Each of 200 hand-lever sheet metal shears a year needs one part to carry its blade arm's 40 mm shaft, in a taper roller bearing (68 × 19 mm) on the table side and a bush (44 × 30 mm) on the arm side, where a greased 128 mm bronze ring presses on it with 10.4 kN. It stands on a steel seat 65 mm below the axis, with M12 screws from below, and a 16.5 mm pin in the arm must lock into it at two places 98.5 mm from the axis, 18° apart. It also holds a swing-aside clamp beam: two hinge ears on its back, 118 mm apart in height, with two M12 screws each, an M8 stop screw, and a tongue of 26 × 12 mm, 51 mm above the axis, pinned by an M12 screw from above; the arm loads the pivot with 7.8 kN along the cut.

Bearing, bush and thrust face must agree with one axis, so this is one solid block of S355, flame-cut, milled and bored, with the arm-side flank ground.

- It is 52 mm thick: 30 mm for the bush and 22 mm for the roller bearing's seat and shoulder.
- The flank runs down to the sole, 65 mm below the axis, so it supports the whole ring of 64 mm radius.
- Two 10 mm dowels, 140 mm apart, take the push along the cut: 7.8 kN / 157 mm² = 50 MPa in shear. Three M12 screws hold the sole down.
- The two locking holes are 17.5 mm wide and 8 mm deep, which gives the pin 1 mm of play.
- The tongue's pocket is 50 mm long, because the tongue moves sideways as it swings out.
- A 4 mm hole, 27 mm above the axis, leads grease from inside the ring to the rollers.

The part in OpenSCAD (millimetres):

```openscad
// Pivot bracket. Origin: the pivot's axis on the table's side.

$fn = 96;
eps = 0.01;

PITCH = [[5, 0.8], [6, 1], [8, 1.25], [10, 1.5], [12, 1.75], [16, 2], [20, 2.5]];  // ISO 261 coarse
TAP_DRILL = [[8, 6.8], [12, 10.2]];
LEAD_IN = 0.5;
TABLE_H = 760;
EDGE_R = 4800;  // the upper edge's arc, from the pivot, with the arm open
EDGE_CENTRE = [1020, 4555];
TIP_SLOPE = 29;
TIP_OVERLAP = 2.5;  // of the two edges at the down stop
PIVOT_Y = 1395;
PIVOT_Z = 825;
BEARING_D = 68;
CUP_SEAT_D = BEARING_D - 0.04;  // P7
CUP_SINK = 18.5;
CUP_SHOULDER_D = 60;
PIVOT_BUSH_D = 44;  // ISO 3547; it carries the arm
PIVOT_BUSH_L = 30;
BRACKET_X = 770;
BRACKET_T = 52;
BRACKET_CREST = -55;
BRACKET_BACK = 75;
BRACKET_TOP = 78;
BRACKET_FRONT = -140;
BRACKET_TOE = 25;
CREST_R = 20;
BRACKET_BOLT_X = 801;
BRACKET_BOLTS = [-104, -62, -20];
BRACKET_DOWELS = [-127, 13];
DOWEL_D = 10;
GREASE_WAY = 4;  // through the shaft into the thrust ring, and on through the bracket to the rollers
GREASE_RISE = 27;
PARK_AT = [-97, -17];  // the parking screw pins the arm to the bracket, open or shut
PARK_TURNS = 4;
PARK_CLEAR = 2;
PARK_HOLE = 17.5;
PARK_SINK = PARK_TURNS * lookup(20, PITCH) - PARK_CLEAR;
EAR_T = 25;
EAR_ZS = [TABLE_H, PIVOT_Z + BRACKET_TOP - EAR_T];
EAR_BOLT_XS = [784, 810];  // M12 of class 10.9, tightened to 110 N m, with a dowel between them
EAR_DOWEL_X = (EAR_BOLT_XS[0] + EAR_BOLT_XS[1]) / 2;
EAR_DOWEL_D = 6;
EAR_DOWEL_L = 20;
BEAM_STOP_Y = -85;  // from the pivot; this screw is set so that the latch draws the beam tight against it
LATCH_Y = 1418;
LATCH_THREAD_L = 19;
TONGUE_Z = 876;
POCKET_Y = LATCH_Y - 4;
POCKET_L = 50;
POCKET_H = 16;
POCKET_DEPTH = 42;
X = [1, 0, 0];
Y = [0, 1, 0];
Z = [0, 0, 1];

// The direction in the YZ plane that lies so far from +y toward +z.
function way(angle) = [cos(angle), sin(angle)];

// [y, z] turned about the pivot.
function turn(p, angle) = [p[0] * cos(angle) - p[1] * sin(angle), p[0] * sin(angle) + p[1] * cos(angle)];

TIP = EDGE_CENTRE - EDGE_R * way(90 - TIP_SLOPE);
STROKE = round(100 * (atan2(TIP[1], -TIP[0]) + asin((PIVOT_Z - TABLE_H + TIP_OVERLAP) / norm(TIP)))) / 100;
PARKED = [for (turned = [0, STROKE]) turn(PARK_AT, turned)];

// Moves the origin to a place and points z along a unit vector.
module toward(at, along) {
    translate(at)
        rotate([0, acos(along[2]), atan2(along[1], along[0])])
            children();
}

module hole(at, along, d, depth) {
    toward(at, along)
        translate([0, 0, -eps])
            cylinder(d = d, h = depth + eps);
}

// A hole that ends in the point of a 118 degree drill.
module blind_hole(at, along, d, depth) {
    toward(at, along)
        rotate_extrude()
            polygon([[0, -eps], [d / 2, -eps], [d / 2, depth], [0, depth + 0.3 * d]]);
}

// The lead-in of a hole.
module mouth(at, along, d, width = LEAD_IN) {
    toward(at, along)
        translate([0, 0, -eps])
            cylinder(r1 = d / 2 + width + eps, r2 = d / 2 - width, h = 2 * width + eps);
}

// A seat right through, with a lead-in at each end.
module bore(at, along, d, length) {
    hole(at, along, d, length + eps);
    mouth(at, along, d);
    mouth(at + along * length, -along, d);
}

// A blind thread, drilled three pitches deeper.
module tapped(at, along, m, depth) {
    blind_hole(at, along, lookup(m, TAP_DRILL), depth + 3 * lookup(m, PITCH));
    hole(at, along, m, depth);
}

sole = TABLE_H - PIVOT_Z;
bolt_x = BRACKET_BOLT_X - BRACKET_X;

module outline() {
    slope = atan2(BRACKET_TOP - sole - BRACKET_TOE, BRACKET_CREST - BRACKET_FRONT);
    hull() {
        polygon([
            [BRACKET_FRONT, sole],
            [BRACKET_BACK, sole],
            [BRACKET_BACK, BRACKET_TOP],
            [BRACKET_FRONT, sole + BRACKET_TOE]
        ]);
        translate([BRACKET_CREST + CREST_R * tan(slope / 2), BRACKET_TOP - CREST_R])
            circle(CREST_R);
    }
}

module pocket() {
    rotate([90, 0, 90])
        translate([POCKET_Y - PIVOT_Y, TONGUE_Z - PIVOT_Z, -eps])
            linear_extrude(POCKET_DEPTH + eps)
                hull()
                    for (side = [-1, 1])
                        translate([side * (POCKET_L - POCKET_H) / 2, 0])
                            circle(d = POCKET_H);
}

difference() {
    rotate([90, 0, 90])
        linear_extrude(BRACKET_T)
            outline();

    bore([0, 0, 0], X, PIVOT_BUSH_D, BRACKET_T);
    hole([0, 0, 0], X, CUP_SHOULDER_D, BRACKET_T - PIVOT_BUSH_L);
    hole([0, 0, 0], X, CUP_SEAT_D, CUP_SINK);
    mouth([0, 0, 0], X, CUP_SEAT_D);
    hole(Z * GREASE_RISE, X, GREASE_WAY, BRACKET_T + eps);

    pocket();
    hole([BRACKET_T / 2, LATCH_Y - PIVOT_Y, BRACKET_TOP], -Z, 12, LATCH_THREAD_L + eps);

    for (at = PARKED)
        hole([BRACKET_T, at[0], at[1]], -X, PARK_HOLE, PARK_SINK);

    for (y = BRACKET_BOLTS)
        tapped([bolt_x, y, sole], Z, 12, 24);
    for (y = BRACKET_DOWELS)
        blind_hole([bolt_x, y, sole], Z, DOWEL_D, 23);

    for (z = EAR_ZS) {
        ear = [-BRACKET_X, BRACKET_BACK, z + EAR_T / 2 - PIVOT_Z];
        for (x = EAR_BOLT_XS)
            tapped(ear + X * x, -Y, 12, 23);
        blind_hole(ear + X * EAR_DOWEL_X, -Y, EAR_DOWEL_D, EAR_DOWEL_L / 2 + 2);
    }

    tapped([0, BEAM_STOP_Y, 0], X, 8, 19);
}
```
